- Carries the gripper's drive along the upper link of a toy arm.
- Datum: shoulder axis, distances toward the elbow.
- One plastic pinion sits from 11 to 19 mm, another from 113 to 121 mm. A plastic coupling wheel sits from 55.5 to 76.5 mm. All three must turn with the shaft and keep their places along it; their bores can be shaped to suit it.
- Bearings: round 3.0 mm holes in plastic ribs, 2 mm wide, at 21, 53, 79 and 111 mm.
- Beyond the pinions' outer faces, a turret bracket leaves about 5 mm at the shoulder, and the arm's cover about 0.5 mm at the elbow.
- Load: about 0.1 N m of torque, both ways, at about 10 turns a minute. Wind-up should stay within 2°.
- Indoors, lightly greased, partly in view.
- 50,000 a year.

A round shaft would need flats or knurls at three places. Drawn hexagon bar drives all three plastic parts as it comes. Their sockets, 2.44 mm across flats, are pressed on and stay put, and the two pinions, each 0.2 mm clear of an end of the arm's core between them, hold the shaft lengthwise. At 2.5 mm across flats it measures 2.89 mm over its corners, so it also turns in the round 3.0 mm holes.

The length is 110 mm, flush with the pinions' outer faces.

Wind-up settles the material. Between the pinions' middles, 102 mm apart, steel twists by 100 × 102 / (80,000 × 4.5) = 0.028 rad, or 1.6°. A plastic shaft of this size would be far too soft. The shear stress is only about 34 MPa, so a plain free-cutting steel is strong enough.

The bar is sawn to length and tumbled, which takes off the burrs that would scrape the plastic bores. Nickel plating keeps rust off the visible stretch. No other machining is needed.

The model, in build123d:

```python
"""Upper arm shaft. It runs along Z toward the elbow; Z = 0 is its shoulder end, 11 mm from the shoulder axis."""

from functools import cache
from build123d import *

hex_af = 2.5
coarse = 1
small_pinion_z = 9
large_pinion_z = 11
crown_step = 3
small_crown_z, large_crown_z = crown_step * small_pinion_z, crown_step * large_pinion_z
upper_len = 135
fore_len = 144
small_pinion_at = coarse * small_crown_z / 2 - 2.5
large_pinion_at = coarse * large_crown_z / 2 - 2.5
upper_shaft_len, fore_shaft_len = (n - small_pinion_at - large_pinion_at for n in (upper_len, fore_len))


@cache
def make_hex_shaft(length):
    with BuildPart() as part:
        with BuildSketch():
            RegularPolygon(hex_af / 2, 6, major_radius=False)
        extrude(amount=length)
    return part.part


result = make_hex_shaft(upper_shaft_len)
```
